The bottom sheet of a disposable culture plate guides medium under 96 wells, which are watched from below. Datum: plate centre, mm.

- Outline: 127.76 x 85.48, corners R3.18, to sit in a microplate nest. The corner at -X, +Y must mark well A1.
- A stud in the nest, 2.4 across, stands at (-60, 6). A bonding jig has 3 mm pins there and at (60, 0).
- Wells: 6 across, 9 pitch, 12 x 8, centred. Six lanes, each two columns wide, have 16 wells apiece.
- Ports: at Y ±38 on each lane's middle, X ±9, ±27, ±45.
- A 0.1 tape, cut to the same flow pattern, seals the top face.
- Every well's whole floor needs flow, up to 420 µL/min a lane, and bubbles must be driven out.
- Sterile, 37 °C, used once.
- 100 a year.

A bubble stays where flow can go round it, so each lane is a single path. It runs to and fro under all 16 wells, 6 wide like the wells themselves. At 9 pitch this leaves 3 mm of bonding land between passes. Feeds 2 wide lead in from the ports, with mitred turns.

The cut is 0.4 deep, and the tape adds 0.1. At 420 µL/min the medium moves at 7.0 mm³/s / (6 x 0.5) = 2.3 mm/s.

Cast acrylic, 3 thick, keeps its clear outer faces. All channels are milled from one side, and the sheet is annealed at 80 °C before bonding to relieve cutting stress. The cutter's marks on the channel floor stay in the line of sight.

A 5 mm cut corner marks A1. The two 3 mm holes serve the jig, and the left one also takes the nest's stud.

The part in CadQuery (millimetres):

```python
"""Channel layer."""

import math
import cadquery as cq

SIDES = (-1, 1)
CHANNELS = 6
PLATE_L = 127.76
PLATE_W = 85.48
PLATE_R = 3.18
PLATE_CUT = 5  # the cut corner marks well A1
CHANNEL_T = 3
WELL_D, WELL_PITCH, WELL_ROWS = 6, 9, 8
LANE_X = [(k - (CHANNELS - 1) / 2) * 2 * WELL_PITCH for k in range(CHANNELS)]
PORT_Y, FEED_W, FEED_MITRE, CHANNEL_DEEP = 38, 2, 2, 0.4
ALIGN_D, ALIGN_X, KEY_Y = 3, 60, 6  # holes for the bonding jig; the left one also takes the nest's stud
KEY_AT = (-ALIGN_X, KEY_Y)
ALIGN_AT = [KEY_AT, (ALIGN_X, 0)]
LANE_WELLS = [(s * (-1) ** row * WELL_PITCH / 2, ((WELL_ROWS - 1) / 2 - row) * WELL_PITCH) for row in range(WELL_ROWS) for s in SIDES]
LANE_FEEDS = [[(0, s * PORT_Y), (x - math.copysign(FEED_MITRE, x), s * PORT_Y), (x, s * (PORT_Y - FEED_MITRE)), (x, y)]
              for s, (x, y) in ((1, LANE_WELLS[0]), (-1, LANE_WELLS[-1]))]


def plate():
    return (
        cq.Workplane("XY")
        .box(PLATE_L, PLATE_W, CHANNEL_T, centered=(True, True, False))
        .edges("|Z")
        .fillet(PLATE_R)
        .faces(">Z")
        .workplane(origin=(0, 0, CHANNEL_T))
        .pushPoints([(-PLATE_L / 2, PLATE_W / 2)])
        .polygon(4, 2 * PLATE_CUT)
        .cutThruAll()
        .faces(">Z")
        .workplane(origin=(0, 0, CHANNEL_T))
        .pushPoints(ALIGN_AT)
        .hole(ALIGN_D)
    )


def lane():
    # each lane is as wide as its wells, so all of every well's floor is perfused
    body = cq.Workplane("XY")
    for path, wide in ((LANE_WELLS, WELL_D), *((feed, FEED_W) for feed in LANE_FEEDS)):
        for (x0, y0), (x1, y1) in zip(path, path[1:]):
            length = math.hypot(x1 - x0, y1 - y0) + wide
            angle = math.degrees(math.atan2(y1 - y0, x1 - x0))
            body = body.union(
                cq.Workplane("XY", origin=((x0 + x1) / 2, (y0 + y1) / 2, CHANNEL_T))
                .slot2D(length, wide, angle)
                .extrude(-CHANNEL_DEEP)
            )
    return body


layer, channel = plate(), lane()
for x in LANE_X:
    layer = layer.cut(channel.translate((x, 0, 0)))

result = layer
```
